Two coils sit side by side on a plastic former, and an iron core leg passes both. This part keeps the leg from becoming a bridge between them.

- The former has three flanges in line, 20.6 mm from end to end. Their side edges are flat within 0.1 mm over a height of 22.8 mm.
- The leg's face is 0.4 mm from those edges. Its sheets slide past after this part is fitted, so at least 0.2 mm must stay free.
- The leg is 14 mm high, and its middle lies 0.25 mm below the middle of the flanges.
- The surface path from coil to leg round this part must be at least 3.2 mm.
- It must stay in place by itself until resin is poured, then work at 85 °C.
- One goes on each side: 100,000 a year.

Only 0.4 mm is free and half of it must stay so, which rules out a moulded wall. A self-adhesive polyester film of 0.125 mm leaves 0.275 mm for the sheets to pass.

It is a plain rectangle, cut from the roll on a steel-rule die. Its length is the former's full 20.6 mm, so it sticks to all three flanges and closes both coil sections.

The height is 22 mm, just inside the flat part of the flange edges. Past a 14 mm leg that leaves 4 mm each way on average. With the leg 0.25 mm off centre, the shorter side still has 3.75 mm against the 3.2 mm asked.

The model, in build123d:

```python
"""Window liner."""

from build123d import *

LEG, SHEET, SHEETS = 7, 0.5, 28
WINDOW = 3 * LEG
STACK = SHEETS * SHEET
BOBBIN_L = WINDOW - 0.4
LINER_T, LINER_H = 0.125, STACK + 8

with BuildPart() as liner:
    Box(LINER_T, BOBBIN_L, LINER_H)

result = liner.part
```
